An idler for a toothed belt turns beside the flat wall of an aluminium tube. Design the fixed axle between wall and idler.

- Two 6002 bearings (15 x 32 x 9 mm) sit side by side in the idler. The belt's middle runs 21.3 mm from the wall.
- One M10 button-head screw passes through a 4 mm washer of 20 mm diameter, the bearings, the axle and the wall, into a steel block behind it. The wall has an 11 mm hole or slot.
- The idler's near side is 8.3 mm from the wall.
- Another tube moves past, 42.7 mm from the wall.

The belt pulls across the axle with 0.8 kN at rest and 3.8 kN at peak. The axle itself doesn't turn, but at one end of the belt it is shifted along the slot for tensioning. Two go into each machine, so 600 a year.

With the screw in the middle, the axle becomes a stepped sleeve with an 11 mm bore. Its foot is 24 mm across and 5 mm high, to spread the clamping on the aluminium. It tapers to a 19 mm shoulder that touches only the bearings' inner rings. The shoulder stands 12 mm from the wall, which puts the middle of the bearing pair at 21 mm, under the belt.

The seat is 14.99 mm in diameter, so the rings slide on. It ends 0.2 mm short of the second ring's face; the washer therefore clamps the rings and not the sleeve.

At the seat's root, 3.8 kN x 9.3 mm gives 35 N m. The thin sleeve has 235 mm³ there, so it sees about 150 MPa without counting the screw's help. S235 is enough.

Washer and screw head end 39.5 mm from the wall, 3.2 mm clear of the passing tube. Every surface is round, so the part is turned from bar in one holding, then faced.

The model, in build123d:

```python
"""Idler axle."""

from build123d import *

CLEARANCE = {3: 3.4, 4: 4.5, 5: 5.5, 6: 6.6, 8: 9, 10: 11, 12: 13.5, 16: 17.5}
LEAD_IN = 0.5
BEARING_BORE = 15
BEARING_W = 9
AXLE_FOOT = 12


def outline(corners, plane=Plane.XY):
    """A polygon; a third number rounds that corner."""
    with BuildSketch(plane) as sketch:
        Polygon(*(c[:2] for c in corners), align=None)
        for x, y, radius in (c for c in corners if len(c) == 3):
            fillet(sketch.vertices().sort_by_distance((x, y, 0))[0], radius)
    return sketch.sketch


def turned(profile):
    """Half a section, as (radius, z), to revolve about z."""
    return outline(profile, Plane.XZ)


def axle_profile():
    """Foot, the shoulder for the inner rings, and their seat, which ends 0.2 short so that the screw clamps them."""
    hole, seat, top = CLEARANCE[10] / 2, BEARING_BORE / 2 - 0.005, AXLE_FOOT + 2 * BEARING_W - 0.2
    return [(hole, 0), (12, 0), (12, 5), (9.5, 7.5), (9.5, AXLE_FOOT), (seat, AXLE_FOOT), (seat, top - LEAD_IN), (seat - LEAD_IN, top), (hole, top)]


with BuildPart() as axle:
    revolve(turned(axle_profile()), Axis.Z)

result = axle.part
```
